The brush deck of a cleaning machine rises and falls on swinging links. Each link needs a cross member at both ends that turns on a fixed steel pin. Sizes are from the middle of the machine.

- The pin is 12 mm thick and spans two flat faces at 110 mm to each side.
- Bearings are bought plastic bushes, 12 × 14 mm, reaching 11 mm in, with a flange 20 mm wide and 1 mm thick.
- Two link plates, 6.35 mm thick, join the member from 78 mm outward on each side. Two lever plates join one of the members about 13 mm from the middle. Their holes can be cut to suit, up to 25 mm.
- Worst case, a stalled actuator: the levers pull sideways with 2,000 N together and twist with 214 N m, half of it going out to each link plate.
- Wet, with detergent. 2,000 a year.

The member is a bearing housing, a torsion bar and a spacer at once, which a thick round tube does in one piece. I saw it from S235 precision tube, 22 mm outside and 13 mm inside, which also welds readily to the plates.

Each end is bored to 14 mm for 12 mm, so the 11 mm bush seats on its flange and not on the bottom. A small chamfer leads it in. Between the seats the 13 mm bore clears the pin.

The length is 216.4 mm. With two 1 mm flanges that leaves 0.8 mm of play at each face.

In a stall the middle bends with 1,000 N × 90 mm / 918 mm³ = 98 MPa. Each half twists with 107 N m / 1,836 mm³ = 58 MPa. Together they make about 140 MPa, against a yield of 235 MPa. The tube is powder-coated after welding, with both ends plugged over the full 12 mm of the seats: a coat of 0.08 mm would narrow them by 0.16 mm, too tight for the bushes.

The part in CadQuery (millimetres):

```python
"""Link tube."""

import cadquery as cq


def both(half):
    """Corners of a whole outline from those of the half at positive v."""
    return [*half, *((u, -v) for u, v in reversed(half) if v)]


RAIL_Y = 110
LINK_TUBE_D = 22
LINK_BORE = 13
BUSH_OD = 14
LINK_TUBE_Y = RAIL_Y - 1.8


def make_link_tube():
    """Each end is bored for a bush."""
    seat = BUSH_OD / 2
    end = [
        (LINK_BORE / 2, LINK_TUBE_Y - 13),
        (seat, LINK_TUBE_Y - 12),
        (seat, LINK_TUBE_Y - 0.5),
        (seat + 0.5, LINK_TUBE_Y),
        (LINK_TUBE_D / 2, LINK_TUBE_Y),
    ]
    return cq.Workplane("XZ").polyline(both(end)).close().revolve(360, (0, 0), (0, 1))


result = make_link_tube()
```
